The C of an X-ray stand is a bent aluminium arc with a groove in each side, in which steel rollers run. Design the outer running surface of one groove. All radii are from the arc's centre.

- Running face at R987.9, facing inward. The groove's wall is at R994, but may be 1 mm out of round and 0.3 mm off in width.
- A jig holds the running face true while hard resin fills the space behind it.
- The groove's mouth has a lip that reaches in to R990. Between the lip and the strip that lines the groove's floor 18.3 mm are free.
- The arc spans 144°.
- Rollers 35 mm in diameter and 18 mm wide press with up to 5 kN each, and roll to and fro daily. Their inner ends stay 2.4 mm clear of the strip on the groove's floor.
- The groove is open to room air and disinfectant.
- 300 a year.

Contact pressure chooses the material. Of the roller's 18 mm, 15.8 mm bear on the track. At 5 kN it presses with about 800 MPa, which would dent aluminium or mild steel. Hard stainless strip 301 carries it and needs no coating against disinfectant.

The strip is 4 mm thick. That leaves 2.1 mm for resin behind it, enough for the groove's 1.3 mm of error. It also puts 1.9 mm of the strip behind the lip, so it stays captive if the bond fails. At 18 mm it is as wide as the groove allows, with 0.3 mm of play; the roller's outer 2.2 mm run past its edge.

Rolling it to R989.9 at mid-thickness strains the surface by 2 / 990 = 0.2%. Hard strip springs back from so little, so the jig gives the final shape. The track stops 2 mm short of each end of the arc and is about 2.48 m long, in one piece, so no joint passes under a roller.

The part in CadQuery (millimetres):

```python
"""Floor outer track."""

import math
import cadquery as cq


ARC_R = {"A": 970, "B": 1325}
ARC_SPAN = {"A": (-168, -24), "B": (-14, 134)}
TRACK_T = 4
TRACK_W = 18
TRACK_GAUGE = 35.8


def bent_round(section, radius, span):
    """A section (outward, across) swept round z from one angle to the other."""
    return (
        cq.Workplane("XZ")
        .moveTo(radius, 0)
        .rect(*section)
        .revolve(span[1] - span[0], (0, 0, 0), (0, 1, 0))
        .rotate((0, 0, 0), (0, 0, 1), span[0])
    )


def short_of_ends(plane, by):
    step = math.degrees(by / ARC_R[plane])
    return ARC_SPAN[plane][0] + step, ARC_SPAN[plane][1] - step


def track_radius(plane, side):
    return ARC_R[plane] + side * (TRACK_GAUGE + TRACK_T) / 2


plane = "A"
side = 1

result = bent_round((TRACK_T, TRACK_W), track_radius(plane, side), short_of_ends(plane, 2))
```
